This is one of the two sides that carry the wrist of a small teaching arm. It also holds the wrist's motor. Positions are x from the elbow axis along the forearm and y from its centre line.

- Flanged bearing, 12 mm outside and 3.5 mm wide with a 0.8 mm flange, at (205, 0); its flange lies on the part's outer face.
- Two cross bars starting at x = 119, 8 mm high, with M3 threads at (122.3, ±21) and (129.6, ±21).
- Gearmotor against the inner face: M3 threads at (135, ±9) and (168, ±9). It must move 2 mm along x to tension its belt.
- Round position sensor, 5 mm, at (198.9, 13.1).
- Belt pull on the motor: up to 105 N along x. Bearing load: 40 N.
- Covers leave 26 mm each side of the centre line up to x = 136, and 20 mm round the wrist axis.
- Dry indoor use; 100 a year.

Everything here lies in one plane, so a flat plate does the job. I laser cut it from 3 mm 6061 aluminium, then drill and ream it in a jig. The 3 mm suits the bearing: below its flange the body is 2.7 mm long and stays within the plate. The seat is reamed to 11.99 mm, a light press, with a small lead-in.

The motor's four holes become slots 3.4 mm wide with 2 mm of travel along x. Friction has to hold the motor there. Even two of the M3 screws, at about 1 kN each and with friction of 0.15, resist 300 N against a pull of 105 N.

The outline is 50 mm high over the cross bars, so it backs their full height, and narrows from x = 136 to a nose of 19 mm radius inside the cover. The sensor gets a 5.1 mm hole, which leaves room for glue. A window of 19 x 18 mm lies between the motor's screws and the bearing.

The model, in build123d:

```python
"""Near front plate."""

import math
from build123d import *

FOREARM = 205
ROLL_SEAM = 116
RANGE = {"waist": (-135, 135), "shoulder": (0, 135), "elbow": (-88, 100), "roll": (-150, 150), "wrist": (-90, 90)}
HOME = {"waist": RANGE["waist"][1], "shoulder": RANGE["shoulder"][1], "elbow": RANGE["elbow"][0], "roll": RANGE["roll"][1], "wrist": RANGE["wrist"][0]}
THIN_PLATE = 3
CLEAR = {2.2: 2.6, 2.5: 2.9, 3: 3.4, 4: 4.5, 5: 5.5}
ROLL_FLANGE = 3
FRONT_NOSE = 19
YOKE_X = ROLL_SEAM + ROLL_FLANGE
YOKE_BAR = (14, 8)
YOKE_Z = 21
YOKE_SCREW_X = 122.3
FRONT_SCREW_X = 129.6
WRIST_HOME_R = 14.5
FINE_PITCH = 3
FINE_TEETH = (16, 32)
FINE_BELT = 195
WRIST_MOTOR_HOLES = [(x, s * 9) for x in (-9, 24) for s in (1, -1)]
FINE_TRAVEL = 2  # of that motor in its slots
MF128 = (8, 9.6, 12, 3.5)
LEAD_IN = 0.4
WRIST_SEAT = MF128[2] - 0.01
HALL = (5, 8)
GLUE = 0.1


def ring(radius, count, start=0):
    return [(radius * math.cos(a := math.radians(start + 360 * k / count)), radius * math.sin(a)) for k in range(count)]


def polar(radius, angle):
    return ring(radius, 1, angle)[0]


def moved(points, x, y=0):
    return [(a + x, b + y) for a, b in points]


def pitch_r(teeth, pitch):
    return teeth * pitch / (2 * math.pi)


def centres(length, big, small):
    """The centre distance at which a belt of this length is taut."""
    c = length / 3
    for _ in range(20):
        lean = math.asin((big - small) / c)
        c = (length - math.pi * (big + small) - 2 * lean * (big - small)) / (2 * math.cos(lean))
    return c


def bores(points, d, start, depth, plane=Plane.XY, mode=Mode.SUBTRACT):
    """Round holes (or bosses) in the part that is being built."""
    with BuildSketch(plane.offset(start)) as rounds:
        with Locations(*points):
            Circle(d / 2)
    extrude(rounds.sketch, amount=depth, mode=mode)


def fit_bore(point, d, thickness):
    """A reamed hole through a plate, with a lead-in at each face."""
    mouth = d + 2 * LEAD_IN
    add(Pos(*point) * turned([(0, 0), (mouth, 0), (d, LEAD_IN), (d, thickness - LEAD_IN), (mouth, thickness), (0, thickness)]), mode=Mode.SUBTRACT)


def turned(profile):
    """A solid of revolution about z from (diameter, z) corners."""
    with BuildPart() as part:
        with BuildSketch(Plane.XZ):
            with BuildLine():
                Polyline([(d / 2, z) for d, z in profile], close=True)
            make_face()
        revolve(axis=Axis.Z)
    return part.part


FINE_PINION_R, FINE_WHEEL_R = (pitch_r(z, FINE_PITCH) for z in FINE_TEETH)
WRIST_MOTOR_X = FOREARM - centres(FINE_BELT, FINE_WHEEL_R, FINE_PINION_R)
WRIST_MAGNET_AT = 25
WRIST_SWITCH = moved([polar(WRIST_HOME_R, WRIST_MAGNET_AT - HOME["wrist"])], FOREARM)[0]
FRONT_SCREWS = [(FRONT_SCREW_X, s * YOKE_Z) for s in (1, -1)]
YOKE_SCREWS = [(YOKE_SCREW_X, s * YOKE_Z) for s in (1, -1)]
WRIST_MOTOR_REAR, SCREW_PAIR = moved(WRIST_MOTOR_HOLES[:2], WRIST_MOTOR_X), moved(WRIST_MOTOR_HOLES[2:], WRIST_MOTOR_X)


def windows(*boxes):
    for x0, y0, x1, y1 in boxes:
        with Locations(((x0 + x1) / 2, (y0 + y1) / 2)):
            RectangleRounded(x1 - x0, y1 - y0, 4, mode=Mode.SUBTRACT)


def front_plate():
    half = YOKE_Z + YOKE_BAR[1] / 2
    with BuildPart() as plate:
        with BuildSketch():
            with BuildLine():
                Polyline((YOKE_X, 0), (YOKE_X, half), (136, half), (164, FRONT_NOSE), (FOREARM, FRONT_NOSE))
                CenterArc((FOREARM, 0), FRONT_NOSE, 0, 90)
                mirror(about=Plane.XZ)
            make_face()
            windows((175, -9, 194, 9))
        extrude(amount=THIN_PLATE)
        fit_bore((FOREARM, 0), WRIST_SEAT, THIN_PLATE)
        bores(FRONT_SCREWS + YOKE_SCREWS, CLEAR[3], 0, THIN_PLATE)
    return plate.part


with BuildPart() as plate:
    add(front_plate())
    with BuildSketch():
        with Locations(*WRIST_MOTOR_REAR, *SCREW_PAIR):
            SlotCenterToCenter(FINE_TRAVEL, CLEAR[3])  # the motor slides to tension its belt
    extrude(amount=THIN_PLATE, mode=Mode.SUBTRACT)
    bores([WRIST_SWITCH], HALL[0] + GLUE, 0, THIN_PLATE)

result = plate.part
```
